Inside a dry pressure sphere, four posts carry a tray of batteries and electronics above a levelling unit. Each sphere needs four, which makes 80 a year.

They stand on a round aluminium plate, 8 thick, with M6 threads through it on a radius of 97. The tray's underside is 126 above that plate. The tray is 4 thick there and is held by M6 screws 16 long from above. The levelling unit swings through everything inside a radius of 86, and the posts must stay out of its way.

About 9 kg rests on the four. At launch it may be jolted sideways with 3 g. The posts are fitted with a spanner from the side, as the tray's screws come later.

Hexagon bar gives the spanner its flats without milling, so each post is turned at its ends only. Aluminium 6061-T6 is light, which counts in something that must float.

The bar is 17 across flats. Its corners reach 9.8 from the axis, and so stay outside a radius of 87. The jolt is 9 × 9.81 × 3 / 4 = 66 N a post. Taken as a free cantilever 126 long, that is 8.3 N m: about 16 MPa in the hexagon, and 0.13 of sway at the top. The wide shoulder also helps the joint: with a lever of 8.5 to its edge, the jolt pulls the stud with only about 1 kN.

An M6 stud 11 long goes right through the plate. The upper end is tapped 15 deep, and the tray's screw uses 12 of that.

The part in CadQuery (millimetres):

```python
"""Tray post."""

import math

import cadquery as cq

POST_STUD_L = 11
POST_RELIEF = 1.5
POST_THREAD = 15
TRAY_POST_AF, TRAY_POST_L = 17, 126
PITCH = {1.6: 0.35, 2.5: 0.45, 3: 0.5, 4: 0.7, 5: 0.8, 6: 1, 8: 1.25, 10: 1.5, 12: 1.75}


def stud_outline(d, length, relief):
    """Corners of a threaded stud under z = 0, with its relief and its lead-in."""
    core = d / 2 - 0.7 * PITCH[d]
    lead = d / 2 - core
    return [(0, -length), (core, -length), (d / 2, lead - length), (d / 2, -relief), (core, -relief), (core, 0)]


across = TRAY_POST_AF
length = TRAY_POST_L

stud = (
    cq.Workplane("XZ")
    .polyline(stud_outline(6, POST_STUD_L, POST_RELIEF) + [(0, 0)])
    .close()
    .revolve(360, (0, 0), (0, 1))
)

post = (
    cq.Workplane("XY")
    .polygon(6, across / math.cos(math.radians(30)))
    .extrude(length)
    .faces(">Z")
    .workplane(origin=(0, 0, length))
    .hole(6, POST_THREAD)
    .union(stud)
)

result = post
```
